- Connects one upright of a tilting camera cradle to its pivot. The same part is wanted at the motor side and the idler side.
- Datum: the tilt axis, on the face where the upright lies.
- Upright: a bar 36 mm wide and 11 mm thick. Its front edge has lengthwise slots 3.4 mm wide, centred 5.5 mm from the datum face. Behind them lies a bar with M3 threads at 0 and ±17 mm.
- The upright must shift at least 10 mm up and down for balance, without turning, and then lock from the front.
- Pivot: a flat face with a 21 mm recess, at least 1.5 mm deep, and four M3 threads at ±12 mm across and ±15.5 mm along the upright.
- On the idler side, a clip on the axle lies in that recess and needs a clear 19 mm bore.
- Load: 61 N down and 1.5 N m about the tilt axis.
- 400 a year.

The upright has to slide but not turn, which calls for a channel. It is milled from 6061-T6 plate, 36.2 mm wide for the 36 mm bar and 46 mm long, so its lips take the 1.5 N m.

The front lip is as high as the upright is thick. It has three holes, at 0 and ±17 mm, for M3 screws into the threaded bar. Two are used at a time; the middle one serves when an outer one lies over the bridge between two slots. With about 1 kN in each screw and friction of 0.15, they hold 300 N against the 61 N load. The other lip takes no screws and is 3 mm high.

The floor is 5 mm thick. Its four screws are countersunk, so the upright slides over them. A 20.94 mm boss centres the shoe in the pivot's recess, and the 19.2 mm bore clears the clip.

The model, in build123d:

```python
"""Shoe. Carries an upright between two lips; z = 0 is the face that the upright lies on, and the tall lip is at +x."""

import math
from build123d import *

def corners(x, y):
    return [(x, y), (-x, y), (-x, -y), (x, -y)]


def both_y(half):
    return half + [(x, -y) for x, y in reversed(half) if y]


M3_FREE = 3.4
M3_CONE = 6.8
CLAMP_SCREW = 15.5
OUTPUT_HOLES = corners(12, CLAMP_SCREW)
PILOT_D, PILOT_H = 21, 1.5
UPRIGHT_T = 11
UPRIGHT_W = 36
SHOE_T, SHOE_LIP, SHOE_H, SHOE_SCREWS, SHOE_BORE, SHOE_PLAY = 5, 3, 46, (17, -17), 19.2, 0.2  # a DIN 471 clip for 12 mm needs a bore of 19
SHOE_HOLES = (*SHOE_SCREWS, 0)  # a screw moves to the middle hole where its own lies over the bridge between the slots


def outline(points, radius=0):
    """A polygon with rounded corners."""
    area = sum(a[0] * b[1] - a[1] * b[0] for a, b in zip(points, points[1:] + points[:1]))
    with BuildSketch(mode=Mode.PRIVATE) as sketch:
        Polygon(*(points if area > 0 else points[::-1]), align=None)
        if radius:
            fillet(sketch.vertices(), radius)
    return sketch.sketch


def discs(points, d):
    with BuildSketch(mode=Mode.PRIVATE) as sketch:
        Circle(d / 2)
    return Sketch([Pos(*p) * sketch.face() for p in points])


def oblongs(points, width, height, radius=0):
    with BuildSketch(mode=Mode.PRIVATE) as sketch:
        with Locations(*points):
            RectangleRounded(width, height, radius) if radius else Rectangle(width, height)
    return sketch.sketch


def pad(sketch, start, end, plane=Plane.XY, taper=0, mode=Mode.ADD):
    extrude(plane.offset(start) * sketch, abs(end - start), dir=plane.z_dir * math.copysign(1, end - start), taper=taper, mode=mode)


def pocket(sketch, start, end, plane=Plane.XY, taper=0):
    pad(sketch, start, end, plane, taper, Mode.SUBTRACT)


def holes(points, d, start, end, plane=Plane.XY):
    pocket(discs(points, d), start, end, plane)


CENTRE = [(0, 0)]

half = UPRIGHT_W / 2
with BuildPart() as shoe:
    pad(oblongs(CENTRE, UPRIGHT_W + 2 * SHOE_LIP, SHOE_H, 1.5), -SHOE_T, UPRIGHT_T)
    pocket(outline(both_y([(-half - SHOE_PLAY, SHOE_H), (half, SHOE_H)])), 0, UPRIGHT_T)
    pocket(outline(both_y([(-UPRIGHT_W, SHOE_H), (0, SHOE_H)])), SHOE_LIP, UPRIGHT_T)
    pad(discs(CENTRE, PILOT_D - 0.06), -SHOE_T, -SHOE_T - PILOT_H)
    holes(CENTRE, SHOE_BORE, -SHOE_T - PILOT_H, 0)
    with Locations(*OUTPUT_HOLES):
        Cylinder(M3_FREE / 2, SHOE_T, align=(Align.CENTER, Align.CENTER, Align.MAX), mode=Mode.SUBTRACT)
        Cone(0, M3_CONE / 2, M3_CONE / 2, align=(Align.CENTER, Align.CENTER, Align.MAX), mode=Mode.SUBTRACT)
    holes([(y, UPRIGHT_T / 2) for y in SHOE_HOLES], M3_FREE, half, half + SHOE_LIP, Plane.YZ)

result = shoe.part
```
